Our fogging robot's petrol tank stands on a shelf beside the engine casing and needs something to keep it there. The tank is 156 mm long, 84 deep and 196 high. It lifts out upward, and the operator must see its level from the side.

Datum: the shelf's top and the casing's wall. The shelf is 1.5 mm thick, 160 mm long, and reaches 89 mm out from the wall. The tank stands 3 mm off the wall. The wall is 1 mm stainless and goes up to 182 mm.

When the sprayer is tilted and panned, its lower tail-end corner sweeps over the hull. At that end, below the shelf, only the 25 mm furthest from the wall are free; elsewhere you may go down 25 mm. Full tank: 20 N, three times that in jolts. Expect petrol, disinfectant and engine warmth. 100 a year.

Three sides are missing round the tank, so one sheet folded into a U closes them: a face 162 mm long and two flanges 90 mm deep, welded to the wall and the shelf. Inside it is 160 mm, which leaves 2 mm at each end of the tank for lifting it out.

Stainless 304 in 1 mm matches the wall for welding and stands petrol and most disinfectants; chlorine bleach pits it and must be rinsed off. It is ample for 60 N. Laser and brake need no tooling at 100 a year.

The face ends 182 mm above the shelf, so the tank stands 14 mm proud. Two upright slots, 82 × 14 mm, show the level. Eighteen slanted slots of 40 × 7 mm flank them.

The face hangs 18 mm below the shelf's underside. The tail-end flange would strike the hull there, so its lower corner is cut away on a 45° slope that leaves at most 23 mm next to the face.

The model, in CadQuery:

```python
"""Tank holder.

The origin is the middle of the face's lower edge, on its outside: 19.5 mm below the shelf's top and 90 mm out from the wall.
x runs along the face, with the tail end at -x; y runs up and z toward the wall.
CASING_Y, HOLDER_X, HOLDER_Y, HOLDER_Z and SHELF_Z (the shelf's underside) are places on the whole robot; only their differences count here.
"""

import cadquery as cq

CASING_Y = (-100, 55)
CASING_T = 1
HOLDER_X, HOLDER_Y, HOLDER_Z = (126, 288), -190, (533, 735)
SHELF_Z = HOLDER_Z[0] + 18                                      # behind the holder's face: tilted and panned, it passes over the hull

half, height, depth = (HOLDER_X[1] - HOLDER_X[0]) / 2, HOLDER_Z[1] - HOLDER_Z[0], CASING_Y[0] - HOLDER_Y

# the face with a flange at each end; the inner bend radius is CASING_T
part = (
    cq.Workplane("XY")
    .box(2 * half, height, depth, centered=(True, False, False))
    .edges("|Y and <Z")
    .fillet(2 * CASING_T)
    .faces(">Z or >Y or <Y")
    .shell(-CASING_T)
)

for k in (-1, 1):
    slots = (
        cq.Workplane("XY")
        .pushPoints([(k * 42, 26 + 19 * row) for row in range(9)])
        .slot2D(40, 7, k * 45)
        .extrude(CASING_T)
    )
    part = part.cut(slots)

windows = cq.Workplane("XY").pushPoints([(0, 52), (0, 142)]).slot2D(82, 14, 90).extrude(CASING_T)  # level windows
part = part.cut(windows)

rise = SHELF_Z - HOLDER_Z[0]
notch = (
    cq.Workplane("YZ", origin=(-half, 0, 0))
    .polyline([(0, 5), (rise, 5 + rise), (rise, depth), (0, depth)])
    .close()
    .extrude(CASING_T)
)

result = part.cut(notch)
```
